The palmar bar of a hand splint needs a lining on its skin side. Follow the bar from its root at the thumb side:

- 28 mm flat
- a 16° bend that bulges into the palm, about 62 mm in radius
- 24 mm flat for an 84 mm hand; the bar is cut to each wearer's, and this flat is the hand's breadth less 60 mm
- a 90° hook round the little finger's side, 16 mm inside radius
- a 5 mm straight end

The bar is about 16 mm wide near the root and 13 mm at the end. Two flush rivet heads lie about 5 and 12 mm from the root and must be covered. The 84 mm hand leaves 1.5 mm between skin and bar. Splint and held object weigh about 5.5 N together. The wearer cannot feel pressure, and the lining gets sweaty and is replaced by the clinic. 150 splints a year, one in each.

Closed-cell foam is soft and does not soak up sweat. The 1.5 mm gap sets its thickness. At about 95 mm long and some 12 mm wide it spreads 5.5 N to roughly 5 kPa, or twice that if only half of it bears. Both are above the 4.3 kPa (32 mmHg) or so at which skin pressed for long can lose its blood supply, and this wearer gets no warning. So the splint must come off and the skin under the bar be looked at after the first half hour of wear, and then at least every two hours.

It is laser-cut flat with `HAND_BREADTH` set to the wearer's own, replacements too, then warmed over the bar's form, so it lies in the hook without pulling its glue off. Inside the hook the foam's own radius is 14.5 mm.

The outline stays about 0.7 to 1.8 mm inside the bar's edges, so that no foam hangs over to be rubbed loose by clothing. It is 14 mm wide at the root and 10 mm at the hook's end, with rounded corners where peeling would start. It begins 2 mm from the root and runs unbroken over both rivet heads.

The part in CadQuery (millimetres):

```python
"""Palm pad.

The origin is the wrist axis on the hand plate's flat blank, before the bar is folded at its root; it is not the bar's root, which lies at about (69.5, -9.7); from there the bar runs 84 degrees clockwise from +X.
On the first flat the skin side is z = 0 and the glued side z = 1.5; the hook folds toward -Z.
"""

import math
import cadquery as cq

PLATE_T = 2
THIN_PAD_T = 1.5
PALM_AT, PALM_HEADING = (69, -5.1), -84
HAND_BREADTH = 84  # across the knuckles, between the pads; the palmar bar is cut to each wearer's
PALM_ROWS = [(0, -97, 2), (28, 16, 60), (HAND_BREADTH - 60, -90, 16)]  # arch under the palm and hook round the little finger's side


def allowance(t, angle, radius):
    """The length of flat blank that a bend takes up."""
    k = 0.38 if radius <= t else 0.43 if radius <= 3 * t else 0.5
    return math.radians(abs(angle)) * (radius + k * t)


t = THIN_PAD_T

# The pad follows the bar's bends on the skin side.
bends = [(straight, angle, radius + math.copysign(t, angle)) for straight, angle, radius in PALM_ROWS[1:]]
hook_end = sum(straight + allowance(t, angle, radius) for straight, angle, radius in bends)

# Flat blank: x runs along the bar from the end of its root bend
arch_at = PALM_ROWS[1][0]
blank = (
    cq.Workplane("XY")
    .polyline([
        (2, -1.5),
        (arch_at - 6, -1.8),
        (hook_end + 3.5, -10.5),
        (hook_end + 3.5, -0.5),
        (arch_at - 6, 11.8),
        (2, 12.5),
    ])
    .close()
    .extrude(t)
)
blank = blank.edges(cq.selectors.BoxSelector((arch_at - 7, -20, -1), (arch_at - 5, 20, t + 1))).fillet(60)
blank = blank.edges("|Z and <X").fillet(3)
blank = blank.edges("|Z and >X").fillet(4.5)


def strip(start, end):
    """The part of the blank between two places along the bar."""
    return blank.intersect(cq.Workplane("XY").box(end - start, 60, 10).translate(((start + end) / 2, 0, 0)))


def wedge(piece, at, angle, radius):
    """The outline of the blank, carried straight through the curved sheet. The bend's axis is Y."""
    length = allowance(t, angle, radius)
    side, near, far = math.copysign(1, angle), radius / 3, radius + 2 * t

    def cast(p, reach):
        turn = math.radians(abs(angle)) * ((p.x - at) / length - 0.5)
        return cq.Vector(reach * math.tan(turn), p.y, -side * reach)

    walls, rims = [], ([], [])
    for edge in piece.faces("<Z").edges().vals():
        points = edge.positions([k / 16 for k in range(17)])
        if abs(points[-1].x - points[0].x) < 1e-6:
            a, b = points[0], points[-1]
            pair = [cq.Edge.makeLine(cast(a, reach), cast(b, reach)) for reach in (near, far)]
            corners = [cast(a, near), cast(b, near), cast(b, far), cast(a, far)]
            walls.append(cq.Face.makeFromWires(cq.Wire.makePolygon(corners, close=True)))
        else:
            pair = [
                cq.Edge.makeSpline([cast(p, reach) for p in points], parameters=[float(k) for k in range(17)])
                for reach in (near, far)
            ]
            walls.append(cq.Face.makeRuledSurface(*pair))
        for rim, curve in zip(rims, pair):
            rim.append(curve)
    caps = [cq.Face.makeFromWires(cq.Wire.combine(rim, 1e-5)[0]) for rim in rims]
    return cq.Solid.makeSolid(cq.Shell.makeShell(walls + caps))


def wrap(piece, at, angle, radius):
    """The part of the blank that lies in the bend, curved."""
    tube = cq.Workplane("XZ", origin=(0, 20, 0)).circle(radius + t).circle(radius).extrude(40)
    return tube.intersect(cq.Workplane(obj=wedge(piece, at, angle, radius)))


# The blank with its bends made; a positive angle folds up
pieces = []
place, start = cq.Location(), 0
for straight, angle, radius in bends:
    at = start + straight
    end = at + allowance(t, angle, radius)
    pieces.append(strip(start, at).val().moved(place))

    centre = t + radius if angle > 0 else -radius
    axis = place * cq.Location((at, 0, centre))
    middle = axis * cq.Location((0, 0, 0), (0, 1, 0), -angle / 2)
    pieces.append(wrap(strip(at, end), at, angle, radius).val().moved(middle))

    place = axis * cq.Location((0, 0, 0), (0, 1, 0), -angle) * cq.Location((-end, 0, -centre))
    start = end
pieces.append(strip(start, start + 10).val().moved(place))

foam = cq.Workplane(obj=pieces[0])
for piece in pieces[1:]:
    foam = foam.union(cq.Workplane(obj=piece), tol=1e-4)

# Onto the bar, beyond its root bend
root = cq.Location((*PALM_AT, 0), (0, 0, 1), PALM_HEADING) * cq.Location((allowance(PLATE_T, *PALM_ROWS[0][1:]), -6, 0))

result = cq.Workplane(obj=foam.val().moved(root))
```
